Needed: a return spring for the sliding catch in a strap buckle's lever, 200,000 a year, for use in rain and salt.
- The catch is a 3 mm plate. It slides 7.7 mm away from the spindle and must be pushed back.
- Push wanted: 8 to 12 N at rest, no more than 25 N fully drawn.
- The catch has an oblong eye, 14 mm across the buckle and 4.5 mm along the slide. The eye's centre is on the mid-plane, 40.8 mm from the spindle axis at rest.
- The right lever plate, 34.1 to 36.6 mm from mid-plane, has a lug 4 mm wide. The lug points toward the catch's back, 44.9 mm from the axis, between notches 3.8 mm wide and 7.1 mm deep.
- An 8 mm rod crosses 60.6 mm from the axis, its centre 13.6 mm behind the catch's front face.
- No other fastening is available.

The lug lies at one side and the eye in the middle, some 34 mm apart. A torsion spring bridges that with its own leg, where a compression spring would need a seat behind the catch.

The coil has 2.5 turns of 1.8 mm spring wire at 9 mm mean diameter, an index of 5. It is 7.2 mm inside, so it slips over the lug, and its height of about 6.8 mm fits the notches. The long leg cranks through the eye and lies on the catch's front face, where it cannot slip out. The short leg turns back to bear on the plate.

The program draws the free shape. Wire formed as it lies when fitted, with the catch 0.9 mm out from rest, would not push at rest at all, where 8 to 12 N is wanted. So the long leg is swung 15° further toward the spindle, and fitting it winds the coil up, from 2.46 turns to 2.5.

The swing is 8.9 mm at the eye: 8.0 mm of it is left at rest, and fully drawn it grows to 15.7 mm. The coil and a third of the long leg make 81 mm of working wire, so the rate is 206,000 MPa × πd⁴/64 ÷ 81 mm ÷ (34 mm)² = 1.13 N/mm. I estimate 9 N at rest and 18 N fully drawn, to be tested. At 18 N × 34 mm = 0.61 N m the wire sees 32M/πd³ = 1,070 MPa, high but within reach of spring wire. It is formed on a wire bender, then zinc plated and baked.

The part in CadQuery (millimetres):

```python
"""Drive spring in its free shape, with its coil and short leg where they sit on the right plate.

Fitted, with the catch (the drive pawl) 0.9 mm out from rest, its long leg lies along x.

x runs from the mid-plane, y from the spindle axis along the slide, z from the catch's front face.
"""

from math import cos, radians, sin, sqrt, tan
import cadquery as cq

T = 2.5
PAWL_T = 3
WHEEL_T = 5
GAP = 0.3
WALL_X = 26
WHEEL_X = WALL_X + T + GAP
PLATE_X = WHEEL_X + WHEEL_T + GAP
DRIVE_SEAT = 19.8
DRIVE_LIFT = 0.9
EYE_AT = 21
EYE_W = 4.5
WIRE_D, WIRE_BEND_R, CRANK, WIRE_TIP_X = 1.8, 3.6, 30, -15
COIL_R, COIL_TURNS, COIL_PITCH, SHORT_BEND, SHORT_LEG = 4.5, 2.5, 2, 140, 2.9
FREE_SWING = 15  # degrees that the long leg stands toward the spindle; fitting swings it back and winds the coil up
FREE_TURNS = COIL_TURNS - FREE_SWING / 360
LUG_W = 4
WIRE_FRONT, WIRE_BACK = WIRE_D / 2 + 0.05, -PAWL_T - WIRE_D / 2 - 0.1
CRANK_X = (WIRE_FRONT - WIRE_BACK) / tan(radians(CRANK)) / 2
WIRE_AT = DRIVE_SEAT + DRIVE_LIFT + EYE_AT - (EYE_W - WIRE_D) / 2
LUG_AT = WIRE_AT + COIL_R
COIL_X = PLATE_X + T - sqrt((COIL_R - WIRE_D / 2) ** 2 - (LUG_W / 2) ** 2)


def at(angle, along):
    """A point along a ray from the origin."""
    return along * cos(radians(angle)), along * sin(radians(angle))


def drive_spring_path():
    """From the tip on the drive pawl's face, through its eye and round the lug, to the short leg on the right plate."""
    setback = WIRE_BEND_R * tan(radians(CRANK / 2))
    dx, dz = at(CRANK, setback)
    crank = (
        cq.Workplane("XZ", origin=(0, WIRE_AT, 0))
        .moveTo(WIRE_TIP_X, WIRE_FRONT)
        .lineTo(-CRANK_X - setback, WIRE_FRONT)
        .tangentArcPoint((-CRANK_X + dx, WIRE_FRONT - dz), relative=False)
        .lineTo(CRANK_X - dx, WIRE_BACK + dz)
        .tangentArcPoint((CRANK_X + setback, WIRE_BACK), relative=False)
        .lineTo(COIL_X, WIRE_BACK)
        .wire()
        .val()
        .rotate((COIL_X, LUG_AT, 0), (COIL_X, LUG_AT, 1), FREE_SWING)
    )

    coil_plane = cq.Plane(origin=(COIL_X, LUG_AT, WIRE_BACK), xDir=(*at(FREE_SWING - 90, 1), 0), normal=(0, 0, -1))
    coil = cq.Wire.makeHelix(COIL_PITCH, FREE_TURNS * COIL_PITCH, COIL_R, lefthand=True).moved(cq.Location(coil_plane))

    mid_x, mid_y = at(-90 - SHORT_BEND / 2, WIRE_BEND_R)
    end_x, end_y = at(-90 - SHORT_BEND, WIRE_BEND_R)
    leg = (
        cq.Workplane("XY", origin=(COIL_X, LUG_AT + COIL_R, WIRE_BACK - FREE_TURNS * COIL_PITCH))
        .moveTo(0, 0)
        .threePointArc((mid_x, WIRE_BEND_R + mid_y), (end_x, WIRE_BEND_R + end_y))
        .polarLine(SHORT_LEG, -180 - SHORT_BEND)
        .wire()
        .val()
    )
    return cq.Wire.assembleEdges([*crank.Edges(), *coil.Edges(), *leg.Edges()])


path = drive_spring_path()
d = WIRE_D

result = (
    cq.Workplane(cq.Plane(origin=path.startPoint(), normal=path.tangentAt(0)))
    .circle(d / 2)
    .sweep(path, transition="transformed")
)
```
